This is the front cover of a propeller motor that runs for weeks at up to 1,200 rpm, in air from -70 C to a motor heat of 80 C. It closes a cup of 185 mm outside and 180.05 mm inside, whose mouth is the datum. Six M4 screws on a circle of 193 mm pass outside the cup and clamp the cover to a mount behind it. A 6005 bearing (25 x 47 x 12 mm) sits with its rear face at the datum and passes up to 250 N of forward thrust into the cover.

Inside, the windings reach to 4.5 mm behind the datum within 174 mm diameter, and screw heads at 57 mm radius reach to 3 mm behind it. The propeller hub's flange begins 18 mm ahead. A cowl leaves 207 mm across. Cooling air must enter through the cover. Four a year.

The cover has to centre the bearing on the cup, take thrust and let air in. All of that except the holes is round, so I turn it from 7075-T6 bar and drill it in a jig.

A thin rim of 180 mm enters the cup by 3 mm and centres the cover. It is 2 mm thick and stops 1.5 mm short of the windings. The plate is 4 mm thick and 202 mm across, which takes the six 4.5 mm screw holes.

The bearing goes in from behind, against a lip with a 42 mm bore. Forward thrust thus presses it on solid metal, not on glue. Its seat is 47.04 mm: at -70 C aluminium closes on steel by 11.4e-6 x 90 x 47 = 0.05 mm, and a tight seat would pinch the bearing. Retaining compound fills the gap when warm.

Eight vents of 25 mm open 3,900 mm² for air and leave webs of about 22 mm between them. The boss ends 15 mm ahead of the datum, 3 mm short of the hub's flange.

CAD program (FreeCAD, mm):

```python
"""Motor bell. z points forward from the back of the motor cup; the cup's mouth, the datum, lies at z = 65."""

import math
import FreeCAD as App
import Part
from FreeCAD import Vector

STATOR_OD = 180
CUP_LENGTH = 65
FRONT_BEARING = (25, 32, 47, 12)
FLANGE_OD, TIE_CIRCLE, BELL_PLATE, BELL_BOSS = 202, 193, 4, (54, 15)
MOTOR_VENTS = (8, 61, 25)  # count, radius, diameter
CLEARANCE = {3: 3.4, 4: 4.5, 5: 5.5, 6: 6.6, 8: 9, 12: 13}


def polar(radius, angle):
    return radius * math.cos(math.radians(angle)), radius * math.sin(math.radians(angle))


def turned(*profile):
    """Half a section (radius, z) for revolving about z."""
    points = [Vector(radius, 0, z) for radius, z in profile]
    return Part.Face(Part.makePolygon(points + points[:1]))


def revolved(profile):
    section = turned(*profile[0], *reversed(profile[1]))
    return section.revolve(Vector(0, 0, 0), Vector(0, 0, 1), 360)


FRONT_SEAT = CUP_LENGTH + FRONT_BEARING[3]
FRONT_BORE = FRONT_BEARING[2] / 2 + 0.02
SHOULDER = STATOR_OD / 2 - 2
TIE_ANGLES = range(30, 360, 60)
VENT_ANGLES = [(k + 0.5) * 360 / MOTOR_VENTS[0] for k in range(MOTOR_VENTS[0])]
BELL = ([(STATOR_OD / 2 - 0.5, CUP_LENGTH - 3), (STATOR_OD / 2, CUP_LENGTH - 2.5), (STATOR_OD / 2, CUP_LENGTH), (FLANGE_OD / 2, CUP_LENGTH), (FLANGE_OD / 2, CUP_LENGTH + BELL_PLATE),
         (BELL_BOSS[0] / 2, CUP_LENGTH + BELL_PLATE), (BELL_BOSS[0] / 2, CUP_LENGTH + BELL_BOSS[1] - 0.5), (BELL_BOSS[0] / 2 - 0.5, CUP_LENGTH + BELL_BOSS[1])],
        [(SHOULDER, CUP_LENGTH - 3), (SHOULDER, CUP_LENGTH), (FRONT_BEARING[2] / 2 + 0.5, CUP_LENGTH), (FRONT_BORE, CUP_LENGTH + 0.5), (FRONT_BORE, FRONT_SEAT),
         (21, FRONT_SEAT), (21, CUP_LENGTH + BELL_BOSS[1])])

holes = []
for radius, angles, diameter in ((MOTOR_VENTS[1], VENT_ANGLES, MOTOR_VENTS[2]), (TIE_CIRCLE / 2, TIE_ANGLES, CLEARANCE[4])):
    for angle in angles:
        x, y = polar(radius, angle)
        holes.append(Part.makeCylinder(diameter / 2, BELL_PLATE + 2, Vector(x, y, CUP_LENGTH - 1)))

result = revolved(BELL).cut(holes)
Part.show(result)
```
